A crank disc on an outdoor rail cart is clamped to its shaft by one central M6 × 16 socket screw, and this part passes the screw's force to the disc and covers the open holes round it. From the disc's outer face and the shaft's axis as datum, the disc has a 12.2 mm bore and two dowel openings that reach out to 12.8 mm radius, and the shaft's thread begins 0.35 mm below the bore's near edge. The screw pulls with up to 8 kN and needs at least 9 mm of thread, its head is 10 mm across and 6 mm high and should not stand out, and ten are needed a year.

The cap's foot must cover the dowel openings, which end at 12.8 mm radius. A 28 mm flange still seats out to 13.2 mm after its 0.8 mm chamfer, so grit stays out. Its ring on the disc has about 400 mm², and 8 kN presses it with 20 MPa.

Under the screw's head I leave 5 mm of metal. The 16 mm screw then has 16 − 5 − 0.35 = 10.6 mm in the shaft. The hole's edge under the head is only broken by 0.2 mm. The 0.8 mm chamfer of the other edges would open the 6.6 mm hole to 8.2 mm there. That would leave 26 mm², which 8 kN presses with 310 MPa, above the 240 MPa or so at which 303 yields. With the 0.2 mm break the seat has 40 mm² and bears 200 MPa.

A boss 20 mm across brings the cap to 14 mm in height. Its 11 mm counterbore is 9 mm deep, so the 6 mm head lies 3 mm below the rim, inside a 4.5 mm wall. The flange round the boss is 3 mm thick. It is turned from 303 stainless bar, which needs no coating outdoors, then counterbored and faced.

CAD program (build123d, mm):

```python
"""Disc cap."""

from build123d import *

CLEAR = {3: 3.4, 4: 4.5, 5: 5.5, 6: 6.6, 8: 9, 10: 10.5}
CAP_D = 28
CAP_T = 5
CAP_L = 14
CAP_BOSS = (20, 11)
SEAT_BREAK = 0.2  # a full chamfer would leave the screw's head too narrow a seat


def half_section(points):
    """A closed outline of (radius, z), to revolve about Z."""
    with BuildSketch(Plane.XZ) as section:
        with BuildLine():
            Polyline(*points, close=True)
        make_face()
    return section.sketch


def stepped(outside, bore=(), start=0, edge=0.5, seat=None):
    """Half section of a turned piece from (diameter, length) steps along Z, with all projecting corners chamfered, in the bore too; at the height of a screw's seat they are only broken."""
    def run(steps):
        z, points = start, []
        for d, length in steps:
            points += [(d / 2, z), (d / 2, z + length)]
            z += length
        return points

    outer = run(outside)
    corners = [Vector(p) for p in outer + (run(bore)[::-1] if bore else [(0, outer[-1][1]), (0, start)])]
    corners = [p for p, before in zip(corners, corners[-1:] + corners) if (p - before).length > 1e-6]
    points = []
    for before, p, after in zip(corners[-1:] + corners, corners, corners[1:] + corners[:1]):
        size = min(SEAT_BREAK if p.Y == seat else edge, 0.4 * (p - before).length, 0.4 * (after - p).length)
        if p.X > 0 and size > 0.15 and (p - before).cross(after - p).Z > 0:
            points += [p + (before - p).normalized() * size, p + (after - p).normalized() * size]
        else:
            points.append(p)
    return half_section([(p.X, p.Y) for p in points])


COUNTERBORE = (11, 6.5)

with BuildPart() as cap:
    revolve(stepped([(CAP_D, CAP_L - CAP_BOSS[1]), CAP_BOSS], [(CLEAR[6], CAP_T), (COUNTERBORE[0], CAP_L - CAP_T)], edge=0.8, seat=CAP_T), Axis.Z)

result = cap.part
```
